The foot of a walking robot tilts both ways on a universal joint, and this is its middle piece. Both axes cross at its centre.

Sideways, the shin has two lugs 42 mm apart. Fore and aft, the foot has two lugs, also 42 mm apart. Each lug holds a flanged bush, 12 mm bore, whose 20 mm flange stands 1 mm into the gap. The pitch axis is made by two separate stepped pins, one from either side: a 10 mm shank is pressed 13 mm deep, until the pin's shoulder stops on the block, and an 11.98 mm neck runs in the bush. The roll axis is one continuous 11.98 mm pin that passes right through. An M4 tie screw runs along the pitch axis through all three pins.

Body weight and the push rods together load it with up to 5.5 kN. The foot pitches 40 degrees down and 30 up, and rolls 20 each way. Pins must come out again for service. 40 a year.

Two crossing bores in a small block leave thin walls, and pins are pressed in and drawn out again. So it is steel: 42CrMo4, bought already quenched and tempered, then milled and blackened.

The block is 39.9 mm across, which leaves 0.05 mm to each bush flange. It is 22 mm high, and its corners are cut until each side face is 22 mm wide too. That just covers a 20 mm flange, and the rest would be dead weight.

The pitch bore is 10 mm and runs through, so the tie screw can pass. The roll bore is 12 mm, a close sliding fit for the pin, with 5 mm of steel above and below it. Pressed 13 mm deep, the pitch pins stop about 1 mm short of the roll pin. All four mouths have a 0.4 mm lead-in.

The part in CadQuery (millimetres):

```python
"""Ankle cross."""

import cadquery as cq

LEAD = 0.4  # lead-in chamfer of seats, pilots and pins
SLIP = 0.05
PIN_SEAT = 10

ANKLE_BUSH = (12, 14, 9, 20)
CROSS_HALF = 20
CROSS_TOP = 11

corners = [
    (CROSS_TOP, -CROSS_HALF),
    (CROSS_HALF, -CROSS_TOP),
    (CROSS_HALF, CROSS_TOP),
    (CROSS_TOP, CROSS_HALF),
]

result = (
    cq.Workplane("XY")
    .polyline(corners + [(-x, y) for x, y in reversed(corners)])
    .close()
    .offset2D(-SLIP, "intersection")
    .extrude(CROSS_TOP, both=True)
    .cut(cq.Workplane("YZ").circle(PIN_SEAT / 2).extrude(CROSS_HALF, both=True))
    .cut(cq.Workplane("XZ").circle(ANKLE_BUSH[0] / 2).extrude(CROSS_HALF, both=True))
    .faces("<X or >X or <Y or >Y")
    .edges("%CIRCLE")
    .chamfer(LEAD)
)
```
